A gripper jaw swings 16 degrees on this pin. The jaw is 25.25 mm wide with a ground bore of 11.11 mm, and a grease hole opens into the bore at mid-width. Measured from that middle plane, two aluminium housing halves have their walls at 12.7 mm on each side, with blind holes of 7.94 mm diameter, 10.5 mm deep, chamfered to 8.74 mm at the mouth. The holes can lie 0.02 mm off their place in each half.

The pin must keep the halves 25.4 mm apart and stay fixed in the lower one, while the upper half is lowered on last and can be lifted off for service. Its load across the axis is 2,980 N when both jaws grip at 10 bar, and twice that if one jaw jams and takes the whole force. Two go into each of 500 grippers a year.

A stepped pin solves the spacing: its shoulders sit 25.4 mm apart and the halves rest against them. It is turned from 100Cr6, hardened to 58 HRC, and all three diameters are ground in one holding.

The journal is 11.08 mm, which gives 0.03 mm of play in the jaw. One end is 7.97 mm, a 0.03 mm press into the lower half. The other is 7.86 mm; its 0.08 mm of play takes up the holes' errors and lets the upper half lift off. Both ends are 9.5 mm long, so they never touch the bottom.

Beside each shoulder an undercut of 7.5 mm diameter lets the grinding wheel run out, with a 0.5 mm radius that blends into the shoulder. This is the weakest section. At 2,980 N I estimate 470 MPa in bending there, and up to twice that in a jam, still to be tested, as the pressed end takes load first. A shallow groove at mid-length spreads the grease.

CAD program (CadQuery, mm):

```python
"""Pivot pin."""

import math

import cadquery as cq

IN = 25.4
LEAD = 0.4  # chamfer on the pin's ends and on the journal's edges
PRESS, RUN = 0.03, 0.03  # interference of a press fit, play of a running fit
SLOT = IN
PIVOT_D, PIVOT_HOLE, PIVOT_END_L = 7 / 16 * IN, 5 / 16 * IN, 9.5
SLIP_PLAY = 0.08  # takes up holes that lie 0.02 off their place in each half
JOURNAL_D, PRESS_END_D, SLIP_END_D = PIVOT_D - RUN, PIVOT_HOLE + PRESS, PIVOT_HOLE - SLIP_PLAY
UNDERCUT_R, UNDERCUT_D = 0.5, 7.5  # run-out for the grinding wheel, whose radius blends into the shoulder
GREASE_GROOVE_R = 2.5
GREASE_GROOVE_D = 10.2


def half_chord(radius, distance):
    """Half the chord that a line at this distance from the centre cuts from a circle."""
    return math.sqrt(radius**2 - distance**2)


journal_r, press_r, slip_r = JOURNAL_D / 2, PRESS_END_D / 2, SLIP_END_D / 2
shoulder_z, end_z = SLOT / 2, SLOT / 2 + PIVOT_END_L
undercut_x, undercut_z = UNDERCUT_D / 2 + UNDERCUT_R, shoulder_z + UNDERCUT_R  # centre of the undercut's radius
press_z = undercut_z + half_chord(UNDERCUT_R, undercut_x - press_r)
slip_z = undercut_z + half_chord(UNDERCUT_R, undercut_x - slip_r)
groove_z = half_chord(GREASE_GROOVE_R, GREASE_GROOVE_D / 2 + GREASE_GROOVE_R - journal_r)

result = (
    cq.Workplane("XZ")
    .moveTo(0, -end_z)
    # press end
    .lineTo(press_r - LEAD, -end_z)
    .lineTo(press_r, -end_z + LEAD)
    .lineTo(press_r, -press_z)
    .threePointArc((UNDERCUT_D / 2, -undercut_z), (undercut_x, -shoulder_z))
    # journal with its grease groove
    .lineTo(journal_r - LEAD, -shoulder_z)
    .lineTo(journal_r, -shoulder_z + LEAD)
    .lineTo(journal_r, -groove_z)
    .threePointArc((GREASE_GROOVE_D / 2, 0), (journal_r, groove_z))
    .lineTo(journal_r, shoulder_z - LEAD)
    .lineTo(journal_r - LEAD, shoulder_z)
    # slip end
    .lineTo(undercut_x, shoulder_z)
    .threePointArc((UNDERCUT_D / 2, undercut_z), (slip_r, slip_z))
    .lineTo(slip_r, end_z - LEAD)
    .lineTo(slip_r - LEAD, end_z)
    .lineTo(0, end_z)
    .close()
    .revolve(360, (0, 0, 0), (0, 1, 0))
)
```
